A vacuum gripper lifts closed cartons by their tops. It has three suction blocks side by side, and each needs a soft face that seals on the board. 1,200 faces a year; they wear and get replaced.

The block's aluminium underside measures 112 × 480 mm. Its long edges are rounded by 4 mm and its end edges chamfered by 1 mm, so 104 × 478 mm of it is flat. From the underside's centre, 33 valves stand at x = −30, 0 and 30 mm and at every 40 mm from y = −200 to 200 mm. Each has a hexagon head 8 mm across flats that stands 3 mm proud. A valve shuts when its own spot is uncovered, so no air may pass from one valve's area to the next.

- Vacuum: 0.6 bar.
- Holding force: at least 28 N at each valve.
- The valve heads must never touch the carton.
- The next block's centre is 158 mm away; keep within 150 × 500 mm.
- Dry hall with carton dust, 5 to 40 °C.

Each valve gets a cell of its own, closed off by foam walls. The foam is closed-cell, since open-cell foam would leak from one cell to the next.

At 0.6 bar, 28 N needs 467 mm². The valves' pitch of 30 × 40 mm allows windows of 22 × 32 mm with 5 mm corners, which have 682 mm² and hold 41 N. That leaves walls of 8 mm between cells, and rims of 15 mm along the sides and 24 mm at the ends. The hexagon heads stand well clear inside the windows.

The pad is 12 mm thick. Squeezed to half its height it still keeps the carton 3 mm off the valve heads. Its outline matches the block's 112 × 480 mm. The outer 4 mm along the sides and 1 mm at the ends lie over the block's broken edges, without backing or glue. The flat face backs the rest, so 11 mm of the side rims and 23 mm of the end rims can be glued, and so can all the walls between cells.

A steel-rule die cuts the outline and all 33 windows in one stroke. The die is cheap, and keeps every replacement in line with the valves.

The model, in FreeCAD:

```python
"""Foam pad."""

import FreeCAD as App
import Part
from FreeCAD import Vector

BLOCK_W = 112
BLOCK_L = 460
END_T = 10
FOAM_T = 12
SUCTION_HOLES = [(x, y) for x in (-30, 0, 30) for y in range(-200, 201, 40)]
FOAM_CELL = (22, 32, 5)


def oblong(w, h, r, x=0, y=0):
    box = Part.makeBox(w, h, FOAM_T, Vector(x - w / 2, y - h / 2, 0))
    upright = [e for e in box.Edges if abs(e.Vertexes[0].Z - e.Vertexes[1].Z) > 1e-6]
    return box.makeFillet(r, upright)


FOAM_L = BLOCK_L + 2 * END_T

pad = oblong(BLOCK_W, FOAM_L, 4)
pad = pad.cut([oblong(*FOAM_CELL, *place) for place in SUCTION_HOLES])

result = pad
Part.show(result)
```
